In the cylinder that relieves a robot's shoulder, oil always pulls the piston inward. This part carries that pull out to the eye on the robot's arm.

- Piston: blind thread M27x2, 27 mm of it usable.
- Eye: thread M27x2, 30 mm deep. Its face stands 567 mm from the piston's face.
- Gland between them: bronze bore, seal and wiper, all for 38 mm; the part slides through by up to 442 mm.
- Force: tension only, swinging between 47 and 65 kN with every lift.
- Oil at up to 240 bar inside; damp, dusty air under a vented bellows outside.
- Make 300 a year.

With tension only, buckling drops out and the weakest section decides. That is the undercut behind each thread, 24 mm across: 65 kN / 452 mm² = 144 MPa, and it swings with every lift. Quenched and tempered 42CrMo4 carries that with room to spare. The swing itself, from 47 to 65 kN, is 20 MPa either way about 124 MPa.

The inner corners of both undercuts have a radius of 1 mm, because under a swinging load cracks start in sharp ones. With it the stress there peaks at about 2.5 times the plain one, 50 MPa either way about 310, which this steel still bears. At the shoulder the radius is 26 mm across; the threads in piston and eye, countersunk to 27 mm as usual, clear it.

The rod is turned from bar, with a stud 27 mm long at each end. The undercuts let the threads run out, so that the shoulders of the 38 mm shank seat flat on piston and eye. These shoulders, 567 mm apart, set the length, not the threads.

The shank is ground and hard-chromed, because the seal needs a smooth face and damp air reaches it through the bellows. It is 0.08 mm under the gland's bore. A short taper at each end of the shank helps it through the seal lips without cutting them.

The model, in CadQuery:

```python
"""Piston rod, along z: z = 0 is the axis of the eye's pin, 92 mm beyond the eye's face; the piston lies toward -z."""

import cadquery as cq

PLAY = 0.04
ROD_D = 38
ROD_M = 27
ROD_EYE_NECK = 92
PISTON_L = 38
PISTON_BACK = 697

ROD_THREAD = 27
UNDERCUT_R = 1  # in the undercuts' inner corners, where a swinging load would start cracks
ROD_ENDS = (PISTON_L - PISTON_BACK, -ROD_EYE_NECK)


def rod_stud(z, way):
    return [(r, z + way * h) for r, h in ((0, ROD_THREAD), (ROD_M / 2 - 1.5, ROD_THREAD), (ROD_M / 2, ROD_THREAD - 1.5), (ROD_M / 2, 4), (ROD_M / 2 - 1.5, 4), (ROD_M / 2 - 1.5, 0), (ROD_D / 2 - 1, 0), (ROD_D / 2 - PLAY, -3))]


ROD_PROFILE = rod_stud(ROD_ENDS[0], -1) + rod_stud(ROD_ENDS[1], 1)[::-1]

result = (
    cq.Workplane("XZ")
    .polyline(ROD_PROFILE)
    .close()
    .revolve(360, (0, 0, 0), (0, 1, 0))
    .edges("%CIRCLE")
    .filter(
        lambda e: abs(e.radius() - (ROD_M / 2 - 1.5)) < 1e-3
        and ROD_ENDS[0] - 5 < e.Center().z < ROD_ENDS[1] + 5
    )
    .fillet(UNDERCUT_R)
)
```
